A five-pole M12 panel plug on a linear axis is mounted on a small plate, which closes the wiring space in an aluminium cover behind it. Measured from the plug's centre, that space is a round well 24 mm across and 14 mm deep, with M3 threads beside it at (-12.5, -9.5) and (12.5, 9.5) mm; the plug has a 15 mm hexagon in front and an 18 mm nut, 6 mm high, behind. The cover's edge lies 17 mm to one side and a screw recess begins 13.5 mm above. The plate must take hand-tightening of the cable's coupling nut and tugs on the lead, indoors in light dust, and 400 are needed a year.

A flat plate with three holes is a laser job: stainless sheet 2 mm thick, tumbled to take off the burrs. It needs no coating and is stiff enough over a 24 mm well.

The outline is 32 x 26 mm with 3 mm corners. It covers the well with at least 1 mm to spare, stops 1 mm short of the cover's edge and 0.5 mm short of the screw recess. The plug's hole is 12.2 mm, a close fit for its M12 thread.

Two M3 screws on the diagonal hold the plate. Their 3.4 mm holes lie 15.7 mm from the centre, outside the well, and one on each side of the plug resists the twist of the coupling nut. The plug is fixed to the plate on the bench with its nut, which then disappears into the well.

CAD program (CadQuery, mm):

```python
"""Plug plate."""

import cadquery as cq

CLEAR = {3: 3.4, 4: 4.5, 5: 5.5, 6: 6.6}
PLUG_PLATE, PLUG_PLATE_T, PLUG_PLATE_R, PLUG_HOLE = (32, 26), 2, 3, 12.2
PLUG_SCREWS = [(-12.5, -9.5), (12.5, 9.5)]

plate = (
    cq.Workplane("XY")
    .rect(*PLUG_PLATE)
    .extrude(PLUG_PLATE_T)
    .edges("|Z")
    .fillet(PLUG_PLATE_R)
)
plate = plate.cut(cq.Workplane("XY").circle(PLUG_HOLE / 2).extrude(PLUG_PLATE_T))
plate = plate.cut(
    cq.Workplane("XY").pushPoints(PLUG_SCREWS).circle(CLEAR[3] / 2).extrude(PLUG_PLATE_T)
)

result = plate
```
